- Covers the top of a robot's left shoulder, between neck and arm.
- Datum: the chest's centre line, level with the top edges of two upright frame plates; x to the left, y back, z up.
- The plates are 6 mm thick, centred at y = ±34. At x = 92 the front one carries a slotted spring pin, 3 mm nominal and 5 mm high, and the rear one an M3 thread.
- Between them lies a drive, 58 mm across, along x. Its top is at z = 12. The plate that carries it stands at x = 106 to 110 and rises to z = 14.
- The chest's covers end at z = −1 or lower.
- The soft neck is 60 mm from the centre at z = 19 and 45 mm at z = 35. Below that it spreads under the plate, in front of the drive and behind it, to x = 75 at z = 6.
- The arm's bracket turns beyond x = 111.
- Hair hangs to about z = 38 over the middle and brushes the plate when the head bows.
- Must come off for service. 60 a year.

The neighbours leave a low arch: over the drive, under the hair, beside the neck and short of the arm. The plate is a wedge from z = 7 to 30, and it ends at x = 108, 3 mm before the turning bracket. Its inner edge curves round the neck.

It is sintered in PA12 and painted; one piece then holds the slopes, the posts and the hollow. The underside is cut away to z = 17, which leaves 5 mm over the drive and 3 mm over the plate that carries it.

The wall is 5 mm, because the front slope has a recess 3.2 mm deep and 1.8 mm must remain under it. The end wall beside the arm is 4 mm.

A post in front drops over the pin in a 4 mm hole, and a boss behind takes one M3 screw in a counterbore. The pin stops the plate from turning, so removing a single screw frees it. The hole is wider than the 3.4 mm that an M3 screw gets, because a slotted 3 mm pin is up to 3.5 mm wide where nothing squeezes it: in 3.4 mm, 0.1 mm too little, the post could jam.

The model, in CadQuery:

```python
"""Collar plate left. Here z is counted from the floor: the brief's z = 0 lies at 1405."""

import math
import cadquery as cq

SHOULDER_Z = 1388
SHOULDER_OD = 58
FAR = 400  # past any piece
BOSS_D, BOSS_SEAT = 11, 3  # screw bosses inside the shells
COLLAR = [(36, (-63, 1414), (-50, 1418), (20, 1422), (62, 1414)), (78, (-59, 1416), (-38, 1435), (26, 1435), (60, 1416)), (109, (-54, 1416), (-36, 1433), (24, 1433), (54, 1416))]
COLLAR_HEM, COLLAR_T, RECESS_DEPTH = 1412, 5, 3.2
COLLAR_PLAN = [(42, -70), (108, -70), (108, 70), (44, 70), (56, 44), (74, 0, 50), (54, -42)]
COLLAR_RECESS = [(55, -57.5, 0.5), (103, -51.5, 1.5), (103, -41, 1.5), (79, -42.5, 3)]  # in the front slope, seen from above
CLEAR = 3.4  # M3, ISO 273, medium
CAP_HEAD = 5.5  # M3, ISO 4762
FRAME_Y, FRAME_T = 31, 6  # inner faces of the front and back plates
DECK_Z = 1405


def corners(points):
    """For each corner of an outline: where it starts, the middle of its arc (None if sharp), and where it ends."""
    for before, here, after in zip(points[-1:] + points[:-1], points, points[1:] + points[:1]):
        tip = cq.Vector(*here[:2])
        if len(here) < 3:
            yield tip, None, tip
            continue
        a, b = cq.Vector(*before[:2]) - tip, cq.Vector(*after[:2]) - tip
        half = a.getAngle(b) / 2
        leg = min(here[2] / math.tan(half), 0.48 * a.Length, 0.48 * b.Length)
        a, b = a.normalized(), b.normalized()
        middle = tip + (a + b).normalized() * (leg * (1 - math.sin(half)) / math.cos(half))
        yield tip + a * leg, middle, tip + b * leg


def outline(work, points):
    """A closed outline on a workplane; a point's third value rounds its corner."""
    for i, (start, middle, end) in enumerate(corners(points)):
        work = work.lineTo(start.x, start.y) if i else work.moveTo(start.x, start.y)
        if middle is not None:
            work = work.threePointArc((middle.x, middle.y), (end.x, end.y))
    return work.close()


def rod(at, d, length, start=0):
    x, y, z = at
    return cq.Workplane("XY", origin=(x, y, z + start)).circle(d / 2).extrude(length - start)


def mitres(ring):
    """At each point of a closed ring, the inward step that moves both of its edges in by one."""
    pairs = list(zip(ring, ring[1:] + ring[:1]))
    sense = math.copysign(1, sum(a.x * b.y - a.y * b.x for a, b in pairs))
    normals = [cq.Vector(a.y - b.y, b.x - a.x).normalized() * sense for a, b in pairs]
    return [(a + b) * (1 / (1 + a.dot(b))) for a, b in zip(normals[-1:] + normals[:-1], normals)]


def grown(points, by):
    steps = mitres([cq.Vector(*p[:2]) for p in points])
    return [(p[0] - step.x * by, p[1] - step.y * by, *p[2:]) for p, step in zip(points, steps)]


PIN_HOLE = 4  # a slotted 3 mm pin is up to 3.5 wide where nothing squeezes it
COLLAR_X = 92
COLLAR_SEAT, COLLAR_PIN = (COLLAR_X, FRAME_Y + FRAME_T / 2, DECK_Z), (COLLAR_X, -FRAME_Y - FRAME_T / 2, DECK_Z)  # a screw behind and a pin in front


def wedge(wall):
    rings = [(x, [(foot[0], DECK_Z - 10), foot, (*top, 6), (*ridge, 20), rear, (rear[0], DECK_Z - 10)]) for x, foot, top, ridge, rear in COLLAR]
    wires = [outline(cq.Workplane("YZ", origin=(x, 0, 0)), grown(ring, -wall)).val() for x, ring in rings]
    return cq.Workplane(obj=cq.Solid.makeLoft(wires, True))


recess = outline(cq.Workplane("XY", origin=(0, 0, COLLAR_HEM + 3)), COLLAR_RECESS).extrude(37).cut(wedge(RECESS_DEPTH))
hollow = wedge(COLLAR_T).intersect(
    cq.Workplane("XY").box(COLLAR[-1][0] - COLLAR_T, 2 * FAR, 5 * FAR, centered=(False, True, False))
)
plan = outline(cq.Workplane("XY", origin=(0, 0, COLLAR_HEM)), COLLAR_PLAN).extrude(40)
# clears the shoulder's drive
drive = (
    cq.Workplane("XY")
    .box(2 * FAR, 2 * FRAME_Y + 1, SHOULDER_OD + 10)
    .edges("|X")
    .fillet(12)
    .translate((0, 0, SHOULDER_Z))
)

collar = wedge(0).cut(recess).cut(hollow).intersect(plan).cut(drive)

# the pin's boss
collar = collar.union(rod(COLLAR_PIN, BOSS_D - 2, 40).intersect(wedge(COLLAR_T - 1)))
collar = collar.cut(rod(COLLAR_PIN, PIN_HOLE, 6))

# the screw's boss, from the frame out to the shell, counterbored from outside
collar = collar.union(rod(COLLAR_SEAT, BOSS_D, 120).intersect(wedge(COLLAR_T - 1)))
collar = collar.cut(rod(COLLAR_SEAT, CAP_HEAD + 0.9, 130, BOSS_SEAT))
collar = collar.cut(rod(COLLAR_SEAT, CLEAR, BOSS_SEAT + 1, -1))

result = collar
```
